This output shaft turns a mop disc under a cleaning robot at 150 rpm. The owner pulls the disc off by hand, and a pair of magnets holds it on.

Zero is the outer face of the output bush, and plus points to the floor:

- output bush, bore 5.04 mm, −4 to 0
- output gear, bore 4.5 mm, −9.2 to −4.2, pressed on from inside
- inner bush, bore 4.04 mm, −18.7 to −14.7
- mop disc, hexagon socket 7.1 mm across flats, from 0.7 to its floor at 5.2, with one magnet flush in that floor
- the other magnet, 4 mm across and 2 mm thick, which the shaft carries face to face with the first

A gear passes 3.1 mm from the axis between −13.2 and −9.7. The shaft enters through the output bush. Torque is 0.11 N m, 0.25 N m at stall, and the floor pushes up with about 3 N. Mop water reaches the shaft. Quantity: 100,000 a year.

Water and a sliding fit on the disc call for a shaft that doesn't rust, so it is stainless steel 304. It is cold-headed in two blows, which form the hexagon and the magnet's seat without cutting.

The hexagon is 7 mm across flats and 5 mm high. It has 0.1 mm of play in the socket, so the disc comes off by hand while the flats carry the torque. A pocket 4.1 mm wide and 2 mm deep in its end takes the magnet flush and leaves 1.45 mm of steel at the flats. The hexagon's underside is wider than the journal, so the floor's push goes into the face of the output bush.

Behind it the shaft steps down: a 5 mm journal, a knurled 4.55 mm seat for the gear and a 4 mm tip. The seat therefore passes the output bush without scraping it. At stall the 4.55 mm section sees 250 / 18.5 = 14 MPa in shear.

CAD program (build123d, mm):

```python
"""Mop spindle. z = 0 is the hexagon's underside, drawn 0.2 mm outside the output bush's outer face; +z points to the floor."""

from math import cos, radians, sin, sqrt
from build123d import *

def polar(r, angle, about=(0, 0)):
    return about[0] + r * cos(radians(angle)), about[1] + r * sin(radians(angle))


DRAFT = 0.6
PRESS = 0.05
GLUE = 0.1  # play of a glued seat
SHAFT_D = 5
HUB_BORE, TIP_D = 4.5, 4  # shafts step down from journal to knurl to tip, so no knurl touches a bearing on its way in
HEX = 7
HEX_H = 5
SPINDLE_L = 19
SPINDLE_KNURL, MOP_MAGNET = (-13, -4.3), (4, 2, 1)  # the magnets' diameter, and their height in spindle and disc


def poly(points, r=0):
    turn = sum(a[0] * b[1] - a[1] * b[0] for a, b in zip(points, [*points[1:], points[0]]))
    face = Face(Wire.make_polygon(points if turn > 0 else points[::-1]))
    return Sketch([face.fillet_2d(r, face.vertices()) if r else face])


def disc(d, at=(0, 0)):
    return Sketch([Face(Wire.make_circle(d / 2, Plane((*at, 0))))])


def discs(d, points):
    return Sketch([disc(d, at).face() for at in points])


def hexagon(flats):
    return poly([polar(flats / sqrt(3), a) for a in range(0, 360, 60)])


def prism(outline, z0, z1, lean=DRAFT, on=Plane.XY):
    """The outline at z0, drawn to z1; its sides lean in on the way."""
    solids, root = [], Plane((0, 0, z0), z_dir=(0, 0, 1 if z1 > z0 else -1))
    for face in outline.faces():
        solid = Solid.extrude(face.translate((0, 0, z0)), (0, 0, z1 - z0))
        if lean:
            solid = solid.draft([f for f in solid.faces() if abs(f.normal_at().Z) < 0.5], root, lean)
        solids.append(solid.moved(on.location))
    return Part(solids)


def turned(section, a0=0, a1=360, at=(0, 0)):
    """A section in r, z turned about an upright axis."""
    face = (poly(section) if isinstance(section, list) else section).face().moved(Plane.XZ.location)
    return Solid.revolve(face, a1 - a0, Axis.Z).moved(Pos(*at) * Rot(0, 0, a0))


def pad(outline, z0, z1, lean=DRAFT, on=Plane.XY):
    add(prism(outline, z0, z1, lean, on))


def pocket(outline, z0, z1, lean=DRAFT, on=Plane.XY):
    add(prism(outline, z0, z1, lean, on), mode=Mode.SUBTRACT)


def holes(d, points, z0, z1, on=Plane.XY):
    pocket(discs(d, points), z0, z1, 0, on)


def spindle_profile():
    r, knurl, tip, (z0, z1) = SHAFT_D / 2, (HUB_BORE + PRESS) / 2, TIP_D / 2, SPINDLE_KNURL
    return [(0, -SPINDLE_L), (tip - 0.4, -SPINDLE_L), (tip, 0.4 - SPINDLE_L), (tip, z0 - 0.5), (knurl, z0), (knurl, z1), (r, z1 + 0.3), (r, 0), (0, 0)]


def spindle_blank():
    with BuildPart() as blank:
        add(turned(spindle_profile()))
        pad(hexagon(HEX), 0, HEX_H, 0)
    return blank.part


with BuildPart() as spindle:
    add(spindle_blank())
    holes(MOP_MAGNET[0] + GLUE, [(0, 0)], HEX_H, HEX_H - MOP_MAGNET[1])

result = spindle.part
```
